Job: close the camera bay in a drone's belly, flush with the skin, and let the camera look out. The crew takes it off to reach the camera.

Datum: the middle of the opening; x across, y forward; mm.
- Opening 196 × 270, corners R16.
- The belly is almost flat across, but bowed fore and aft: against the middle, its surface is 6.2 higher at the front edge and 1.3 lower at the aft edge.
- A ledge 12 wide runs round the inside, 1.3 below the belly's outer face.
- M3 nuts in the ledge at x ±68, y ±129.
- Lens axis at x 0, y −72; the lens's end is 54 across. A round glass of 62 × 2 is to be attached inside.
- Up to 380 Pa from within.
- Rain, sun, grass. 100 a year.

380 Pa over 195 × 269 mm gives 20 N, or 5 N a screw: mild for the screws, but not for the sheet. What matters is that the cover lies flush and follows the belly's bow, so a sheet formed over a curved tool suits it better than a flat one. PC-ABS is tough enough to be taken off and dropped in a field.

The sheet is 1.3 mm thick, which fills the step down to the ledge. Its edge is routed 0.6 mm inside the opening all round, leaving more than 11 mm resting on the ledge.

The sheet alone would be too limp to stay flush. Nothing would hold its long sides between screws 258 mm apart, where 20 N would bend a flat sheet, free to slide, by some 50 mm. The bow would check that only once the play in the holes is taken up, with the middle about 6 mm low and the long sides off the ledge. So two PC-ABS ribs 4 mm wide, 15 mm high and 240 mm long, cut to the bow, are bonded inside at x ±68, in line with the screws: each bears 10 N and bends less than 1 mm. With these two alone, the sheet would still bulge some 3 mm over the 136 mm between them, front and aft edges included. So three cross ribs of the same section, 132 mm long, join them at y 0 and ±118, clear of the glass and the ledge: in the fields of 118 × 136 mm that they leave, the sheet bulges less than 1 mm.

Four 3.6 mm holes take the M3 screws, with a little play for the scatter of the nuts. The lens port is 54 mm across, as wide as the lens's end, and leaves a 4 mm ring on which the 62 mm glass is bonded.

CAD program (CadQuery, mm):

```python
"""Payload cover. The origin is the middle of its outer face, with z up into the aircraft; y runs forward along the belly there, and so rises 1.1 degrees from the level in which the brief gives its heights."""

import math
import cadquery as cq

STATIONS = [
    (0, -32, -899, 87, 42, 20),
    (235, -68, -879, 85, 40, 19),
    (470, -118, -812, 78, 35, 16),
    (720, -187, -711, 54, 25, 12),
    (860, -228, -671, 42, 20, 9),
    (1000, -272, -653, 33, 16, 6),
    (1180, -328, -669, 27, 13.5, 3),
    (1360, -387, -706, 24, 12.5, 0),
    (1800, -540, -806, 18, 10.5, 0),
    (2250, -700, -909, 12, 8.5, 0),
]
TRAILING_LAND, TRAILING_SLOPE, TRAILING_RUN = 1, 0.45, 3
CHORD_STEPS = [k / 24 for k in range(-6, 23)] + [0.94, 0.955, 0.967, 0.976, 0.983, 0.989, 0.994, 0.998, 1.002, 1.006, 1.011, 1.017, 1.025, 1.035]
SKIN = 1.15
BOND = 0.15
PAYLOAD_BAY = (-98, 98, -430, -160)
RIM = 12
BAY_R = 16
COVER_GAP = 0.6
COVER_HOLE = 3.6
SCREW_INSET = 30
LENS_Y, LENS_PORT = -367, 54
RIB_T, RIB_H, RIB_L = 4, 15, 240  # the last: length of the two long ribs


def faired(column):
    """A natural cubic spline through one column of the stations, alike on both sides."""
    rows = [(-r[0], r[column]) for r in STATIONS[:0:-1]] + [(r[0], r[column]) for r in STATIONS]
    xs, ys = zip(*rows)
    steps = [b - a for a, b in zip(xs, xs[1:])]
    bends = [0.0] * len(xs)
    for _ in range(60):
        for i in range(1, len(xs) - 1):
            turn = (ys[i + 1] - ys[i]) / steps[i] - (ys[i] - ys[i - 1]) / steps[i - 1]
            bends[i] = (6 * turn - steps[i - 1] * bends[i - 1] - steps[i] * bends[i + 1]) / (2 * (steps[i - 1] + steps[i]))

    def value(x):
        i = min(max(sum(start <= x for start in xs) - 1, 0), len(steps) - 1)
        b = (x - xs[i]) / steps[i]
        a = 1 - b
        return a * ys[i] + b * ys[i + 1] + ((a ** 3 - a) * bends[i] + (b ** 3 - b) * bends[i + 1]) * steps[i] ** 2 / 6
    return value


leading, trailing, depth, fullness = (faired(column) for column in (1, 2, 4, 5))


def aerofoil(x, u, out=0.0):
    """y and z of the underside at the share u * u of the chord (NACA four-digit thickness), lying "out" outside the skin's inner face."""
    high, chord, a = depth(x), leading(x) - trailing(x), u
    if u < 0:
        return leading(x) + out, -2.969 * high * u
    z = high * (2.969 * a - 1.26 * a ** 2 - 3.516 * a ** 4 + 2.843 * a ** 6 - 1.036 * a ** 8) + TRAILING_LAND * a * a
    rise = high * (2.969 - 2.52 * a - 14.064 * a ** 3 + 17.058 * a ** 5 - 8.288 * a ** 7) + 2 * TRAILING_LAND * a
    swell = fullness(x) / (0.8 ** 4 * 0.2)
    z, rise = z + swell * (a ** 8 - a ** 10), rise + swell * (8 * a ** 7 - 10 * a ** 9)
    past = math.exp(chord * (a * a - 1) / TRAILING_RUN)
    z, rise = z - TRAILING_SLOPE * TRAILING_RUN * math.log(1 + past), rise - TRAILING_SLOPE * 2 * a * chord * past / (1 + past)
    run = math.hypot(rise, 2 * a * chord)
    return leading(x) - chord * a * a + out * rise / run, -(z + out * 2 * a * chord / run)


def on_skin(x, y, out):
    """The point of the underside at x and y."""
    low, high = 0.0, 1.0
    for _ in range(30):
        u = (low + high) / 2
        low, high = (u, high) if aerofoil(x, u, out)[0] > y else (low, u)
    return cq.Vector(x, y, aerofoil(x, u, out)[1])


def section(x, out):
    """The underside of the aerofoil, run on past the parting: straight at the nose, rolled off at the tail."""
    points = [cq.Vector(x, *aerofoil(x, u, out)) for u in CHORD_STEPS]
    corners = [
        points[-1],
        cq.Vector(x, points[-1].y - 10, 80 + out),
        cq.Vector(x, points[0].y - 20, 80 + out),
        points[0],
    ]
    lines = [cq.Edge.makeLine(a, b) for a, b in zip(corners, corners[1:])]
    return cq.Wire.assembleEdges([cq.Edge.makeSpline(points, parameters=CHORD_STEPS), *lines])


def centre_loft(out):
    return cq.Solid.makeLoft([section(x, out) for x in range(-500, 501, 50)])


def cover_place(x, y):
    """A cover's own axes: at its crown, with z into the aircraft."""
    along = on_skin(x + 1, y, SKIN) - on_skin(x - 1, y, SKIN)
    ahead = on_skin(x, y + 1, SKIN) - on_skin(x, y - 1, SKIN)
    return cq.Location(cq.Plane(on_skin(x, y, SKIN), along, along.cross(ahead)))


x0, x1, y0, y1 = PAYLOAD_BAY
middle = ((x0 + x1) / 2, (y0 + y1) / 2)
pitch, field = x1 - x0 - 2 * SCREW_INSET, (RIB_L - RIB_T) / 2
chord_plane = cq.Workplane("XY", origin=(*middle, 0))
inside = centre_loft(-BOND)

screw_holes = chord_plane.rarray(pitch, y1 - y0 - RIM, 2, 2).circle(COVER_HOLE / 2).extrude(-100)
lens_port = cq.Workplane("XY", origin=(0, LENS_Y, 0)).circle(LENS_PORT / 2).extrude(-100)

cover = (
    chord_plane
    .rect(x1 - x0 - 2 * COVER_GAP, y1 - y0 - 2 * COVER_GAP)
    .extrude(-100)
    .edges("|Z")
    .fillet(BAY_R - COVER_GAP)
    .cut(screw_holes)
    .cut(lens_port)
    .intersect(centre_loft(SKIN))
    .cut(inside)
)

# Strips cut to the bow and bonded inside: two in line with the screws, and three across between them.
ribs = (
    chord_plane
    .rect(pitch + RIB_T, RIB_L)
    .rarray(1, field, 1, 2)
    .rect(pitch - RIB_T, field - RIB_T)
    .extrude(-100)
    .intersect(centre_loft(SKIN / 2))  # rooted in the sheet
    .cut(inside.moved(cq.Location(cq.Vector(0, 0, RIB_H))))
)

part = cover.union(ribs).solids().val()

result = cq.Workplane(obj=part.moved(cover_place(*middle).inverse))
```
